Between a servo's bottom cover and its gear deck, both 40 × 20 mm in outline and 24 mm apart, this part forms the body's middle and carries off up to 4 W from the motor. Measured from the body's centre and this part's lower edge, the 17 mm motor stands at x = 9.55, from z = 1.5 to 21.5; four 1.6 mm screws run through at x = ±17.4, y = ±7.4; and a flat lead of three 1.4 mm cores leaves in a rubber boot at x = −20, z = 2.8. A circuit board lies below z = 1.1, deck bosses beside the motor reach down to z = 20.7, and a potentiometer, 10 mm long and 16.8 mm wide over its ears, hangs at x = −10.2 and shares its room with the board's capacitor. A 0.7 mm rubber ring seals each end against splashes, at −30 to 60 °C. We need 50,000 a year.

Heat decides the material: aluminium 6063 conducts well and extrudes into thin sections. Everything that runs the full height belongs in the section, so one die gives the walls, the motor's cradle and the screw ports.

The cradle is milled to 17.2 mm, which leaves 0.1 mm round the motor for heat-sink paste and 1.4 mm of outer wall. It is cut back 2.6 mm at the bottom and 3.6 mm at the top, clear of board and deck. The outer walls round the bay are 1.2 mm, the cradle's wall is 1.3 mm toward the bay and 1.85 mm at the body's end, and the open bay beside the cradle takes the potentiometer and the capacitor.

Each port is 2.1 mm across and opens inward through a 1.2 mm slot. The die needs no separate core there, and a 1.6 mm screw cannot slip out.

Both ends have a rebate 0.52 mm deep, which squeezes the ring by 26 %. A 6 × 4.4 mm notch holds the boot. Five outside grooves, 0.3 mm deep, add a little cooling area. They run out before the cradle's 1.4 mm outer wall, and leave 0.9 mm where they cross the 1.2 mm walls.

The model, in CadQuery:

```python
"""Middle case."""

import cadquery as cq

LENGTH, WIDTH, CORNER_R = 40, 20, 1
BOTTOM_H = 2.5
CASE_H = 24
CASE_Z = BOTTOM_H
SCREW_X, SCREW_Y = 17.4, 7.4
RING_RADIUS, RING_GROOVE_W, RING_GROOVE_H = 1.8, 0.9, 0.52  # it passes outside each screw at radius
MOTOR_D = 17
# here the gears only set the motor's place
FAST_MODULE, MOTOR_PINION_TEETH, WHEEL_1_TEETH = 0.3, 9, 51  # module 0.3 is the finest hob
SLOW_MODULE, PINION_3_TEETH, OUTPUT_WHEEL_TEETH = 0.5, 11, 32
OUTPUT_X = -10.2
CENTRE_X = OUTPUT_X + SLOW_MODULE * (PINION_3_TEETH + OUTPUT_WHEEL_TEETH) / 2
MOTOR_X = CENTRE_X + FAST_MODULE * (MOTOR_PINION_TEETH + WHEEL_1_TEETH) / 2
CORNER_BOSS_R = 2
CASE_WALL = 1.2
CRADLE_PLAY, CRADLE_WALL, INNER_R = 0.2, 1.3, 1.3  # the cradle is milled to size, and heat-sink paste fills its play
SCREW_PORT_D, SCREW_PORT_GAP = 2.1, 1.2
CRADLE_TOP_RELIEF, CRADLE_BOTTOM_RELIEF, CRADLE_LEAD = 3.6, 2.6, 0.15
GROOVES, GROOVE_Z, GROOVE_PITCH, GROOVE_W, GROOVE_DEPTH = 5, 8.5, 2.5, 1.2, 0.3  # cooling grooves; anodised with the rest
GROOVE_END_X, GROOVE_RUNOUT_R = 12.8, 8
NOTCH_W = 6
NOTCH_H = 4.4
INNER_L, INNER_W = LENGTH - 2 * CASE_WALL, WIDTH - 2 * CASE_WALL


def rounded_block(length, width, radius, height):
    return cq.Workplane("XY").rect(length, width).extrude(height).edges("|Z").fillet(radius)


def case_inside(height):
    """The room inside the middle case, between its four screw ports."""

    def at_wall(edge):
        centre = edge.Center()
        return abs(centre.x) > SCREW_X or abs(centre.y) > SCREW_Y

    return (
        cq.Workplane("XY")
        .rect(INNER_L, 2 * (SCREW_Y - CORNER_BOSS_R))
        .extrude(height)
        .union(cq.Workplane("XY").rect(2 * (SCREW_X - CORNER_BOSS_R), INNER_W).extrude(height))
        .edges("|Z")
        .filter(at_wall)
        .fillet(INNER_R)
        .edges("|Z")
        .filter(lambda edge: not at_wall(edge))
        .fillet(CORNER_BOSS_R)
    )


bore = (MOTOR_D + CRADLE_PLAY) / 2

# for potentiometer and capacitor
bay = (
    case_inside(CASE_H)
    .cut(cq.Workplane("XY").center(MOTOR_X, 0).circle(bore + CRADLE_WALL).extrude(CASE_H))
    .cut(cq.Workplane("XY").center(MOTOR_X + LENGTH / 2, 0).rect(LENGTH, WIDTH).extrude(CASE_H))
    .edges("|Z")
    .edges(">X")
    .fillet(1)
)

# four open screw ports
screw_ports = (
    cq.Workplane("XY")
    .circle(SCREW_PORT_D / 2)
    .extrude(CASE_H)
    .union(cq.Workplane("XY").center(CORNER_BOSS_R, 0).rect(2 * CORNER_BOSS_R, SCREW_PORT_GAP).extrude(CASE_H))
    .rotate((0, 0, 0), (0, 0, 1), 225)
    .translate((SCREW_X, SCREW_Y, 0))
    .mirror("YZ", union=True)
    .mirror("XZ", union=True)
)

# a tube with four open screw ports and a motor cradle
case = (
    rounded_block(LENGTH, WIDTH, CORNER_R, CASE_H)
    .cut(bay)
    .cut(cq.Workplane("XY").center(MOTOR_X, 0).circle(bore).extrude(CASE_H))
    .cut(screw_ports)
)

# the cradle stands back from board and deck
case = case.cut(case_inside(CRADLE_BOTTOM_RELIEF))
case = case.cut(case_inside(CRADLE_TOP_RELIEF).translate((0, 0, CASE_H - CRADLE_TOP_RELIEF)))

# rebate for the ring
ring_r = RING_RADIUS + RING_GROOVE_W / 2
rebate = rounded_block(2 * (SCREW_X + ring_r), 2 * (SCREW_Y + ring_r), ring_r, RING_GROOVE_H)
case = case.cut(rebate).cut(rebate.translate((0, 0, CASE_H - RING_GROOVE_H)))

# lead-in for the motor
lead_in = cq.Solid.makeCone(
    bore - CRADLE_LEAD,
    bore + CRADLE_LEAD,
    2 * CRADLE_LEAD,
    pnt=cq.Vector(MOTOR_X, 0, CASE_H - CRADLE_TOP_RELIEF - 2 * CRADLE_LEAD),
)
case = case.cut(cq.Workplane(obj=lead_in))

# notch for the grommet
case = case.cut(
    cq.Workplane("XY", origin=(-LENGTH / 2, 0, 0)).box(4 * CASE_WALL, NOTCH_W, NOTCH_H, centered=(True, True, False))
)

# cooling grooves round both ends, running out along the sides
groove_x, groove_y = LENGTH / 2 - GROOVE_DEPTH, WIDTH / 2 - GROOVE_DEPTH
groove_r = CORNER_R - GROOVE_DEPTH
groove = (
    cq.Workplane("XY")
    .moveTo(groove_x, 0)
    .lineTo(groove_x, groove_y - groove_r)
    .tangentArcPoint((groove_x - groove_r, groove_y), relative=False)
    .lineTo(GROOVE_END_X, groove_y)
    .tangentArcPoint((GROOVE_END_X - GROOVE_RUNOUT_R, groove_y + GROOVE_RUNOUT_R), relative=False)
    .lineTo(LENGTH, groove_y + GROOVE_RUNOUT_R)
    .lineTo(LENGTH, 0)
    .close()
    .extrude(GROOVE_W)
    .mirror("XZ", union=True)
    .mirror("YZ", union=True)
)
for k in range(GROOVES):
    case = case.cut(groove.translate((0, 0, GROOVE_Z - CASE_Z - GROOVE_W / 2 + k * GROOVE_PITCH)))

result = case
```
